On each side of a robot's forearm there is a recess with a toothed belt, which has to be closed against dust and fingers but opened now and then to tighten the belt. The recess is 126 wide with round ends and runs from 63 ahead of the wrist axis to 455 behind it. On the right side it opens to a round of 136 about the wrist axis, and so reaches 68 ahead of it. Around it lies a machined flat, 152 wide, rounded at the wrist end and ending 480 behind the axis. The highest thing inside stays 2 below that flat. The forearm swings close to cartons, so nothing should catch on them. Only on the right side two hose clips, 200 and 330 behind the axis and 70 above the middle, are held through this part. Two recesses per robot, left and right, make 40 covers a year.

The flat is already machined, so a flat plate closes the recess: 4 mm 6061-T6, cut by laser, countersunk and painted. With 2 of air inside, no dish is needed, and at 40 a year a formed cover would only add a tool.

The plate is 548 × 152. It follows the flat's rounded end at the wrist and stops 8 short of its other end. That leaves a land 13 wide along the recess, but only 8 round the wrist axis on the right.

Seven M4 screws in countersunk holes hold it: three along each long side, 70 from the middle, and one at the rear. Their heads sink flush, so cartons slide past, except for the two that also hold the clips on the right. Outline and holes are symmetrical about the long axis, so the same cover turned over fits the other side.

The foremost screws are 90 behind the axis, so screws alone would leave the last 166 of plate merely resting on the land, and any bow in the sheet would let dust in at the wrist. A screw at the tip doesn't fit: the land of 8 on the right is narrower than an M4 head, which is 9 across. So the cover is laid in a film of flange sealant all round the land, with its wrist end pressed down until that sets; the film parts again when the belt has to be tightened, and is then renewed.

The part in FreeCAD (millimetres):

```python
"""Side cover."""

import math
import FreeCAD as App
import Part
from FreeCAD import Vector


def grid(firsts, seconds):
    return [(a, b) for a in firsts for b in seconds]


def both(size, middle=0):
    return middle - size, middle + size


CLEAR = {3: 3.4, 4: 4.5, 5: 5.5, 6: 6.6, 8: 9, 10: 11, 12: 13.5, 16: 17.5}
FORK_END = 480
FORK_HALF = 82
SIDE_COVER_T, SIDE_COVER_SCREWS = 4, grid((90, 200, 330), both(70)) + [(463, 0)]


def countersink(shape, at, points, size, depth):
    """Countersunk clearance holes for screws, going down along -Y."""
    way = Vector(0, -1, 0)
    for p, q in points:
        head = Vector(p, at, q)
        shape = shape.cut(Part.makeCylinder(CLEAR[size] / 2, depth, head, way))
        shape = shape.cut(Part.makeCone(1.12 * size, size / 2, 0.62 * size, head, way))
    return shape


# Laid in a film of flange sealant, which also holds down the wrist end, ahead of the screws
half = FORK_HALF - 6
end = FORK_END - 8
radius = 48
x, z = end - radius, half - radius  # centres of the corner arcs
reach = radius * math.sqrt(0.5)

edges = [
    Part.Arc(Vector(0, 0, half), Vector(-half, 0, 0), Vector(0, 0, -half)).toShape(),
    Part.LineSegment(Vector(0, 0, -half), Vector(x, 0, -half)).toShape(),
    Part.Arc(Vector(x, 0, -half), Vector(x + reach, 0, -z - reach), Vector(end, 0, -z)).toShape(),
    Part.LineSegment(Vector(end, 0, -z), Vector(end, 0, z)).toShape(),
    Part.Arc(Vector(end, 0, z), Vector(x + reach, 0, z + reach), Vector(x, 0, half)).toShape(),
    Part.LineSegment(Vector(x, 0, half), Vector(0, 0, half)).toShape(),
]
cover = Part.Face(Part.Wire(edges)).extrude(Vector(0, SIDE_COVER_T, 0))
cover = countersink(cover, SIDE_COVER_T, SIDE_COVER_SCREWS, 4, SIDE_COVER_T)

result = cover
Part.show(result)
```
